A small brushless pump motor drives a long 6 mm shaft. The hub joins its magnet ring to that shaft.

Datum: middle of the magnet ring, z along the shaft.
- Magnet ring: bore 17, 12 long, bonded on from +z. The air gap outside it is only 0.4.
- Shaft: 6.006 diameter, with a 2 mm cross hole at z 0 for a pin 16 long.
- Ball bearing at z -11.3: the hub must press on its inner ring only, which is 8.9 across.
- Fixed guard with a bore of 12.2, beginning at z 9.9. During assembly the shaft's far end hangs free, and this bore must keep the magnets off the stator.
- Torque: 0.14 N m at peak; design for 0.28. Axial preload on the bearing: 25 N.
- Speed 2,800 rpm, both ways, dry, about 60 °C.
- Quantity: 60,000 a year.

Concentricity decides this part, because the air gap is 0.4 mm. I turn it from 6061 bar, with magnet seat and bore cut in one chucking. The bore is 6.02 mm and the seat 16.96 mm, close fits that still go together by hand.

A 19 mm collar at z -6 gives the magnet ring a stop. The torque passes through the cross pin: 0.28 N m over 6 mm is 47 N on each side, or 15 MPa in a 2 mm pin. The pin is shorter than the seat is wide, so the bonded ring covers both its ends and it cannot creep out.

Toward the bearing the hub narrows to 8.6 mm and touches only the inner ring, into which it carries the 25 N. The other end is an 11.6 mm tail that reaches 1.4 mm into the guard's bore. It has 0.3 mm of play a side there, less than the air gap, so the tail touches first.

The part in OpenSCAD (millimetres):

```openscad
// Rotor hub.

$fn = 96;

ROTOR_BORE = 17;
ROTOR_L = 12;
MOTOR_HALF = 13.5;
MOTOR_WALL = 2.2;
GUARD_BORE = 12.2;
SHAFT_D = 6;
HUB_PIN = 2;

HUB_HALF = MOTOR_HALF - MOTOR_WALL;
HUB_NECK = 8.6;
HUB_TAIL = GUARD_BORE - 0.6;
HUB_SEAT = ROTOR_BORE - 0.04;
HUB_COLLAR = [19, 1.5];
HUB_PROFILE = [
    [HUB_TAIL / 2, HUB_HALF],
    [HUB_TAIL / 2, ROTOR_L / 2],
    [HUB_SEAT / 2 - 0.4, ROTOR_L / 2],
    [HUB_SEAT / 2, ROTOR_L / 2 - 0.4],
    [HUB_SEAT / 2, -ROTOR_L / 2],
    [HUB_COLLAR[0] / 2, -ROTOR_L / 2],
    [HUB_COLLAR[0] / 2, -ROTOR_L / 2 - HUB_COLLAR[1]],
    [HUB_NECK / 2, -ROTOR_L / 2 - HUB_COLLAR[1]],
    [HUB_NECK / 2, -HUB_HALF]
];

module hub() {
    difference() {
        rotate_extrude()
            polygon(concat(
                [[SHAFT_D / 2 + 0.01, HUB_HALF]],
                HUB_PROFILE,
                [[SHAFT_D / 2 + 0.01, -HUB_HALF]]
            ));
        rotate([0, 90, 0])
            cylinder(d = HUB_PIN, h = 20, center = true);
    }
}

hub();
```
